A toy drone's arms click open and shut. In each hinge a small plunger, pressed by a spring, rides on a cam of the arm's root. You are designing that plunger.

Everything lies on one line, measured from the hinge's axis. At either stop the cam's face is 4.7 mm away; half way it pushes the plunger back by another 1.57 mm. The cam is ABS, 2.2 mm thick. The spring's fixed seat is 17.5 mm away. The spring is 2.4 mm across outside and 1.6 inside, 9.2 mm long when free, with 3.25 N/mm; we want about 5 N at the stops. The plunger slides in a straight ABS trough 2.7 mm wide and as deep, closed on top.

It must not turn or jam, and runs dry for the toy's life. 200,000 a year.

About 5 N means pressing the spring by 1.6 mm, to 7.6 mm. What remains between seat and cam is 17.5 - 7.6 - 4.7 = 5.2 mm, and that is the plunger's length. At the cam's crest the force rises to 3.17 mm x 3.25 N/mm = 10.3 N.

The section is 2.4 mm square, with 0.3 mm of play in the trough, so it cannot turn. The nose is a half round of 1.2 mm radius, parallel to the hinge, and touches the cam along its full 2.2 mm. A point contact would dig into the ABS.

A spigot, 1.4 mm across and 1.2 mm long, centres the spring, with a chamfer to find its bore. Acetal slides dry on ABS with little friction or wear. The injection mould parts through the spigot's axis, and the gate sits on the spigot's end, away from nose and sliding faces.

The model, in build123d:

```python
"""Detent plunger. Lies along x, with the spring's shoulder at x = 0."""

from build123d import *

PLUNGER_W = 2.4
PLUNGER_L = 5.2
SPIGOT_D = 1.4
SPIGOT_L = 1.2


def outline(corners):
    """A polygon; a corner's third number is its radius."""
    area = sum(a[0] * b[1] - a[1] * b[0] for a, b in zip(corners, corners[1:] + corners[:1]))
    with BuildSketch() as sketch:
        Polygon(*[c[:2] for c in (corners if area > 0 else corners[::-1])], align=None)
        for x, y, *radius in corners:
            if radius:
                fillet(sketch.vertices().sort_by_distance((x, y, 0))[0], radius[0])
    return sketch.sketch


def oblong(x0, x1, width, y=0):
    return outline([(x0, y - width / 2), (x1, y - width / 2), (x1, y + width / 2), (x0, y + width / 2)])


with BuildPart() as plunger:
    with BuildSketch(Plane.XZ):
        add(oblong(0, PLUNGER_L - PLUNGER_W / 2, PLUNGER_W))
        with Locations((PLUNGER_L - PLUNGER_W / 2, 0)):
            Circle(PLUNGER_W / 2)
    extrude(amount=PLUNGER_W / 2, both=True)
    with BuildSketch(Plane.YZ):
        Circle(SPIGOT_D / 2)
    extrude(amount=-SPIGOT_L)
    chamfer(plunger.edges().sort_by(Axis.X)[0], 0.2)

result = plunger.part
```
